- Keeps the outer wheel bearing of a small indoor robot in its housing.
- Datum: the bearing's outer face, with outward positive. The housing's flange, 56 mm across, ends flush with it.
- Bearing: 12 x 28 x 8 mm, sealed. Its outer ring must be held; its inner ring, 17 mm across, turns.
- Four M4 cap screws on a 46 mm circle, at 45 degrees to the flange's axes, fix the housing and can pass through this part. Their heads are 4 mm high.
- The turning wheel hub has a 17 mm nose that reaches the datum. At +3 mm it widens to 26 mm, and at +9 mm to the full wheel.
- Load: 100 N outward along the shaft when the robot is shoved sideways.
- Floor dust and mopping water.
- 400 a year.

The part has to hold a 28 mm ring without touching a hub that turns 1 mm away. A flat ring does this. It is laser-cut from 2 mm aluminium 5052 and tumbled, so it needs no tool and has no sharp rim.

The 23 mm bore covers 2.5 mm of the bearing's outer edge all round. It leaves 3 mm round the hub's nose. At 2 mm thick, the cover stays 1 mm short of the hub's wider boss, and the screw heads end at +6 mm, 3 mm short of the wheel.

Each screw takes 25 N, about 10 mm from where the ring presses: 250 N mm. Even a strip only 10 mm wide sees 250 / 6.7 = 37 MPa, and the alloy yields near 190 MPa.

The outside follows the 56 mm flange. Four 4.5 mm holes let the housing's own screws clamp the cover, so it needs none of its own.

The part in build123d (millimetres):

```python
"""Bearing cover."""

import math
from build123d import *

CUT = Mode.SUBTRACT
clear_d = {3: 3.4, 4: 4.5, 5: 5.5, 6: 6.6, 8: 9}
housing_flange_d = 56
housing_bolt_r = 23
housing_eye_d = 23
cover_t = 2


def circle_of(radius, count, start=0):
    return [(radius * math.cos(math.radians(start + 360 * k / count)), radius * math.sin(math.radians(start + 360 * k / count))) for k in range(count)]


housing_screw_at = circle_of(housing_bolt_r, 4, 45)


def ring(outside, bore, height):
    with BuildPart() as body:
        with BuildSketch():
            Circle(outside / 2)
            Circle(bore / 2, mode=CUT)
        extrude(amount=height)
    return body.part


with BuildPart() as cover:
    add(ring(housing_flange_d, housing_eye_d, cover_t))
    with Locations(*housing_screw_at):
        Hole(clear_d[4] / 2, cover_t)

result = cover.part
```
